On the rear end of a twelve-tooth stator, one piece must keep the coil heads off the iron, hold all 24 wire ends and carry the board that joins them. From the motor's axis and the stack's end face: teeth are 5.4 mm wide from 22.7 to 32.8 mm out, and 1.9 mm holes lie at 34 mm radius, at 30, 150 and 240 degrees. The housing's bore is 74. Coils of 0.84 mm wire rise 6.75 mm. Beside each tooth the wire ends stand at (23.4, 3.4) and (33.3, -6.0). The board is 1.2 mm thick and 71 across, with 1.8 mm holes at 33.7 mm radius at the same three angles. Supply cores cross the rim at 90 degrees, in a 9 mm gap. Expect winding tension, 120 °C and 50,000 pieces a year.

So many small holding features in one insulating piece call for a moulding. I take PBT-GF30 V0, which keeps its stiffness at 120 °C.

A ring 70.6 mm across sits on the yoke, and three 1.8 mm pegs at uneven angles let it go on one way only. Each tooth gets a bridge 3.3 mm high with R1 corners, so that the wire bends gently. A cheek 0.9 mm thick and 6.9 high stops the coil from sliding into the bore.

The rim is 7.3 mm high. The board lies on it, about half a millimetre above the coils. Slots 0.85 mm wide, in a fork on each cheek and in the rim, hold the wire ends exactly under their holes, so the board drops over all 24 at once. Three 1.6 mm studs pass through the board and are hot-staked to 3 mm heads. At 90 degrees the rim drops to 6.4 mm over a 9 mm width, for the supply cores.

The model, in CadQuery:

```python
"""Lead insulator. With its studs hot-staked over the board."""

import math
import cadquery as cq

SHEET, SHEETS = 0.5, 96  # the stack is gauged and welded under the press, to 48 within 0.1
STACK_L = SHEET * SHEETS
SLOTS = 12
TOOTH_W = 5.4
SHOE_U, YOKE_U = 22.7, 32.8  # along a tooth: the back of its shoe, the floor of its slots
PEG_U, PEG_D, PEG_L = 34, 1.8, 2.5
PEG_ANGLES = (30, 150, 240)
LINER_T = 0.25
BRIDGE_H, BRIDGE_R = 3.3, 1
CHEEK_T, CHEEK_W, CHEEK_H = 0.9, 7.8, 6.9
INSULATOR_D, BOARD_SEAT_H, SILL_H = 70.6, 7.3, 6.4
ENAMELLED_D = 0.84
WIRE_PITCH = 0.87
WIRE_BEND_R = 1.4
LAYER_TURNS = (10, 9, 9, 5)  # from the bore toward the yoke, back, and so again: 33 turns, and 2 mm left for the needle
WIRE_SLOT = 0.85  # holds a coil's end while it is wound, and under its hole in the board
FORK_Z, FORK_U, FORK_W = 4.8, 23.8, 2.5
FINISH_Z, FINISH_U = 5.3, 33.3
RING_BOARD_T = 1.2
BOARD_NOTCH_W = 9
COIL_TAIL = BOARD_SEAT_H + RING_BOARD_T + 0.6
STUD_R = 33.7
STUD_D = 1.6
STUD_HEAD_D = 3
STUD_HEAD_H = 1


def tan(degrees):
    return math.tan(math.radians(degrees))


def polar(r, degrees):
    return r * math.cos(math.radians(degrees)), r * math.sin(math.radians(degrees))


def half_section(points):
    """The (radius, z) outline of a turned shape."""
    return cq.Workplane("XZ").polyline(points).close()


def taper_pin(d, z0, z1, draft):
    """A cored hole or a boss: d across at z0, narrowing toward z1."""
    return half_section([(0, z0), (d / 2, z0), (d / 2 - abs(z1 - z0) * tan(draft), z1), (0, z1)])


def cored(d, z0, z1, draft):
    return taper_pin(d, z0, z1, draft).revolve(360, (0, 0, 0), (0, 1, 0))


def at_points(body, points):
    """A copy of the body at each point."""
    return cq.Workplane().pushPoints(points).eachpoint(lambda loc: body.val().moved(loc))


def on_teeth(body):
    """A copy of the body, drawn on X, at each tooth."""
    return cq.Workplane().polarArray(0, 0, 360, SLOTS).eachpoint(lambda loc: body.val().moved(loc))


HALF_SLOT = 180 / SLOTS
PEG_SPOTS = [polar(PEG_U, a) for a in PEG_ANGLES]
STUD_SPOTS = [polar(STUD_R, a) for a in PEG_ANGLES]


def end_insulator(wall_h, pegs):
    """A ring on the yoke, with a bridge and a cheek on each tooth."""
    top_w = TOOTH_W - 2 * BRIDGE_H / tan(89)
    bridge = (
        cq.Workplane("YZ")
        .workplane(offset=SHOE_U - 0.3)
        .polyline([(-TOOTH_W / 2, 0), (TOOTH_W / 2, 0), (top_w / 2, BRIDGE_H), (-top_w / 2, BRIDGE_H)])
        .close()
        .extrude(YOKE_U - SHOE_U + 0.6)
        .edges("|X and >Z")
        .fillet(BRIDGE_R)
    )
    cheek = (
        cq.Workplane()
        .moveTo(SHOE_U - CHEEK_T / 2, 0)
        .rect(CHEEK_T, CHEEK_W)
        .extrude(CHEEK_H, taper=0.5)
    )
    opening = (
        cq.Workplane()
        .polygon(SLOTS, 2 * YOKE_U / math.cos(math.radians(HALF_SLOT)))
        .extrude(wall_h, taper=-1)
        .rotate((0, 0, 0), (0, 0, 1), HALF_SLOT)
    )
    return (
        cored(INSULATOR_D, 0, wall_h, 1)
        .cut(opening)
        .union(on_teeth(bridge.union(cheek)))
        .union(at_points(cored(PEG_D, 0, -PEG_L, 1), pegs))
    )


def fork_outline():
    """The fork on a cheek that holds a coil's start."""
    length = FORK_U - SHOE_U + CHEEK_T - 0.1
    return cq.Workplane().moveTo(FORK_U - length / 2, coil_tails()[0].y).rect(length, FORK_W)


def lead_insulator(stud):
    """The rear ring. It holds both ends of each coil in slots, and carries the board on three studs of the given section."""
    start, finish = coil_tails()
    fork = (
        fork_outline()
        .extrude(BOARD_SEAT_H)
        .cut(
            cq.Workplane()
            .box(FORK_U, FORK_W, FORK_Z, centered=(True, False, False))
            .translate((SHOE_U, TOOTH_W / 2 - 0.05, 0))
        )
        .cut(
            cq.Workplane()
            .box(2, WIRE_SLOT, BOARD_SEAT_H, centered=(False, True, False))
            .translate((start.x - WIRE_SLOT / 2, start.y, FORK_Z))
        )
    )
    finish_slot = (
        cq.Workplane()
        .box(2, WIRE_SLOT, BOARD_SEAT_H, centered=(False, True, False))
        .translate((finish.x + WIRE_SLOT / 2 - 2, finish.y, FINISH_Z - WIRE_SLOT / 2))
    )
    board_notch = (
        cq.Workplane()
        .box(BOARD_NOTCH_W, 8, BOARD_SEAT_H, centered=(True, True, False))
        .translate((0, INSULATOR_D / 2, SILL_H))
    )
    post = stud.revolve(360, (0, 0, 0), (0, 1, 0))
    return (
        end_insulator(BOARD_SEAT_H, PEG_SPOTS)
        .union(on_teeth(fork))
        .cut(on_teeth(finish_slot))
        .cut(board_notch)
        .union(at_points(post, [(x, y, BOARD_SEAT_H) for x, y in STUD_SPOTS]))
    )


def coil_corners():
    """The wire's corners round a tooth as (y, z, radius, step along the tooth), from its start to where it leaves for the rim. It steps at the front and climbs a layer at the back."""
    beside = lambda layer: TOOTH_W / 2 + LINER_T + (layer + 0.5) * WIRE_PITCH
    layers = [layer for layer, turns in enumerate(LAYER_TURNS) for _ in range(turns)]
    corners = [(beside(0), STACK_L + COIL_TAIL, 0, 0)]
    for layer, after in zip(layers, [*layers[1:], None]):
        over, radius = BRIDGE_H + ENAMELLED_D / 2 + layer * WIRE_PITCH, WIRE_BEND_R + layer * WIRE_PITCH
        step = WIRE_PITCH / 2 * (-1 if layer % 2 else 1)
        corners += [(beside(layer), -over, radius, step), (-beside(layer), -over, radius, step)]
        if after is not None:
            corners += [(-beside(layer), STACK_L + over, radius, 0), (beside(after), STACK_L + over, radius, 0)]
    return [*corners, (corners[-1][0], STACK_L + FINISH_Z, WIRE_BEND_R, 0)]


COIL_START_U = YOKE_U - LINER_T - (LAYER_TURNS[0] + 0.5) * WIRE_PITCH


def coil_tails():
    """Start and finish of the coil on X, where they stand in their slots."""
    corners = coil_corners()
    return cq.Vector(COIL_START_U, corners[0][0]), cq.Vector(FINISH_U, corners[-1][0])


r, head, top = STUD_D / 2, STUD_HEAD_D / 2, RING_BOARD_T + STUD_HEAD_H

result = lead_insulator(half_section([(0, 0), (r, 0), (r, RING_BOARD_T), (head, RING_BOARD_T), (head - STUD_HEAD_H / 2, top), (0, top)]))
```
